- Lies on sixteen battery cells. It places their conductors for laser welding and guides the sensing wires.
- Datum: x from the middle, y from the stack's front, z from the cells' tops.
- Two rows of eight cells at x = ±86, first at y = 27.7, pitch 52.2; the stack is 332 × 420.8, with 12 mm between the rows.
- Each cell has poles 48.5 either side of its middle, 16 wide and 2 high, and a 26 × 14 burst vent that must stay free.
- Fourteen links and a row bridge, 28 wide, lie on the poles. Midway each has a hump, 12 long at its base and 3.5 high inside.
- Two end bars, 24 wide, run forward to y = -58, above an earthed plate whose top is at z = -13.
- Four thermistors touch the cells; wires need eight tie points.
- An insulating cover lies at z = 12.
- Up to 58 V between bars, and up to 934 V between a bar and the earthed plate, as sixteen such stacks are in series; flame-retardant. 48,000 a year.

Seventeen bars must lie still on their poles while a laser welds them, and none may touch another. With so many small features and 48,000 a year, one moulding is the answer. PC-ABS V0 insulates and resists flame.

The plate is 1.8 mm thick, lower than the 2 mm poles, so the bars rest on the poles and not on the plastic. Each link is held at its hump: a saddle below fixes it lengthways, two cheeks sideways. That keeps the plastic away from the heat, as do the 37 mm windows round the poles. The vents have windows 2 mm larger all round.

Ribs 5 mm high part the two rows and the end bars. An apron runs forward under the end bars, above the earthed plate.

Small raised bridges over windows hold the cable ties. Four slots let the thermistors reach the cells.

A shallow keel underneath fits between the rows. The melt enters there and runs along it through the long, thin plate. The tie window between the rows goes on through the keel at its full 4 × 9 mm: a whole keel would close it from below, and the 1.2 mm room under that bridge couldn't be moulded. That leaves 3.5 mm of keel on either side for the melt. The ribs have 1 degree of draft.

CAD program (build123d, mm):

```python
"""Busbar carrier. Tray on the cells, with windows for poles, vents and thermistors, and bridges for the sensing harness's ties.
Two cheeks and a saddle locate each link by its hump, away from the welds. The apron lies between the end bars and the earthed end plate.
Here y = 0 lies 97.6 in front of the stack's front; x and z are as in the brief."""

from build123d import *

CELL_W = 160
CELL_T = 50
POLE_PITCH = 97
VENT = (26, 14)
ROW_CELLS, ROW_GAP, LINER_T = 8, 12, 0.5
CELL_GAP = 2.2
CELL_PITCH, ROW_X = CELL_T + CELL_GAP, (CELL_W + ROW_GAP) / 2
STACK_W, STACK_L, STACK_Y = 2 * CELL_W + ROW_GAP, ROW_CELLS * CELL_PITCH + CELL_GAP + 2 * LINER_T, 308
CELL_Y = [STACK_Y + (k - (ROW_CELLS - 1) / 2) * CELL_PITCH for k in range(ROW_CELLS)]
INNER_X, OUTER_X = ROW_X - POLE_PITCH / 2, ROW_X + POLE_PITCH / 2
LINKS = [(side * (INNER_X if k % 2 else OUTER_X), CELL_Y[k] + CELL_PITCH / 2) for side in (-1, 1) for k in range(ROW_CELLS - 1)]
LINK_W = 28
END_BAR_W = 24
PLUS_LANE_Y = 62
MINUS_LANE_Y = 91
CARRIER_T = 1.8
CARRIER_RIB = 1.3
CARRIER_RIB_H = 5
POLE_WINDOW = 37
LINK_PLAY = 0.3
CHEEK_L, SADDLE_L, SADDLE_H, KEEL_H, ROOT_R, RIM_INSET, RIM_GAP = 10, 8, 1.8, 0.8, 0.5, 2, 8
CARRIER_Y0, CARRIER_Y1, APRON_X, APRON_Y = 76, STACK_Y + STACK_L / 2, 54, 50
SENSE_X, CROSSING_Y = 62, CELL_Y[0] + CELL_PITCH / 2  # the sensing wires lie between the inner links and the vents
SENSE_TIE_Y = [CELL_Y[0] - 37 + 2 * k * CELL_PITCH for k in range(ROW_CELLS // 2)]
SENSE_TIES = {"front": (SENSE_X, SENSE_TIE_Y[0]), "crossing": (0, CROSSING_Y),
              **{f"{name} {k}": (side * SENSE_X, y) for name, side in (("left", -1), ("right", 1)) for k, y in enumerate(SENSE_TIE_Y) if k}}
TIE_WINDOW, TIE_BRIDGE, TIE_ROOM, TIE_BRIDGE_T = (9, 4), (3, 7), 1.2, 1.4
BEADS, BEAD_WELL = [(side * ROW_X, CELL_Y[k] - 17) for side in (-1, 1) for k in (2, 6)], (16, 7)  # thermistors on the cells' lids


def span(size, middle=0):
    return middle - size / 2, middle + size / 2


def pads(plane, points, size, height, r=0, mode=Mode.ADD, taper=0):
    """Rectangular pads that stand on a plane."""
    with BuildSketch(plane) as outlines:
        with Locations(*points):
            RectangleRounded(*size, r) if r else Rectangle(*size)
    extrude(outlines.sketch, height, taper=taper, mode=mode)


half, top, rib = STACK_W / 2, Plane.XY.offset(CARRIER_T), CARRIER_RIB
cheeks, bar_edge = LINK_W + 2 * (LINK_PLAY + ROOT_R / 2) + rib, (END_BAR_W + ROOT_R + rib) / 2 + LINK_PLAY
with BuildPart() as piece:
    with BuildSketch() as plate:
        Polygon((-half, APRON_Y), (APRON_X, APRON_Y), (APRON_X, CARRIER_Y0), (half, CARRIER_Y0), (half, CARRIER_Y1), (-half, CARRIER_Y1), align=None)
        fillet(plate.vertices(), 4)
        with Locations(*[(side * ROW_X, y) for side in (-1, 1) for y in CELL_Y]):
            SlotOverall(VENT[0] + 4, VENT[1] + 4, mode=Mode.SUBTRACT)
            with GridLocations(POLE_PITCH, 0, 2, 1):
                Circle(POLE_WINDOW / 2, mode=Mode.SUBTRACT)
        with Locations(*BEADS):
            SlotOverall(*BEAD_WELL, mode=Mode.SUBTRACT)
        ties = [Pos(at) * Rot(Z=90 * (name == "crossing")) for name, at in SENSE_TIES.items()]
        with Locations(*ties):
            RectangleRounded(*TIE_WINDOW, 1, mode=Mode.SUBTRACT)
    extrude(amount=CARRIER_T)
    with BuildSketch(Plane.XY.offset(TIE_ROOM)):
        with Locations(*ties):
            Rectangle(*TIE_BRIDGE)
    extrude(amount=TIE_BRIDGE_T)
    # The keel lies between the rows of cells, and leads the melt along the tray
    pads(Plane.XY, [(0, STACK_Y)], (ROW_GAP - 1, STACK_L - RIM_GAP), -KEEL_H, r=3, taper=30)
    # The crossing's tie window goes on through the keel, so that the mould can form the room under its bridge from below
    pads(Plane.XY, [(0, CROSSING_Y)], TIE_WINDOW[::-1], -KEEL_H, r=1, mode=Mode.SUBTRACT)
    pads(top, LINKS, (rib, SADDLE_L), SADDLE_H, taper=1)
    pads(top, [(0, CELL_Y[-1])], (SADDLE_L, rib), SADDLE_H, taper=1)
    ribs = [([(x + dx, y) for x, y in LINKS for dx in span(cheeks)], (rib, CHEEK_L)),  # cheeks of the links
            ([(0, y) for y in span(cheeks, CELL_Y[-1])], (CHEEK_L, rib)),  # of the row bridge
            ([(-INNER_X + bar_edge, MINUS_LANE_Y), (INNER_X + bar_edge, PLUS_LANE_Y)], (rib, CHEEK_L)),  # of the end bars
            ([(-ROW_X, MINUS_LANE_Y + bar_edge), (0, PLUS_LANE_Y + bar_edge)], (LINK_W, rib)),
            ([(-ROW_X + END_BAR_W / 2, (PLUS_LANE_Y + MINUS_LANE_Y) / 2)], (POLE_PITCH, rib)),  # barrier between them
            ([(0, STACK_Y + ROW_GAP / 2)], (rib, STACK_L - 2 * CELL_PITCH - ROW_GAP)),  # and between the rows
            ([(x, STACK_Y) for x in span(STACK_W - 2 * RIM_INSET)], (rib, STACK_L - 2 * RIM_GAP)),  # rim
            ([(0, CARRIER_Y1 - RIM_INSET)], (STACK_W - 2 * RIM_GAP, rib))]
    with BuildSketch(top):
        for spots, size in ribs:
            with Locations(*spots):
                Rectangle(*size)
    extrude(amount=CARRIER_RIB_H, taper=1)
    fillet(piece.edges(Select.LAST).group_by(Axis.Z)[0], ROOT_R)

result = piece.part
```
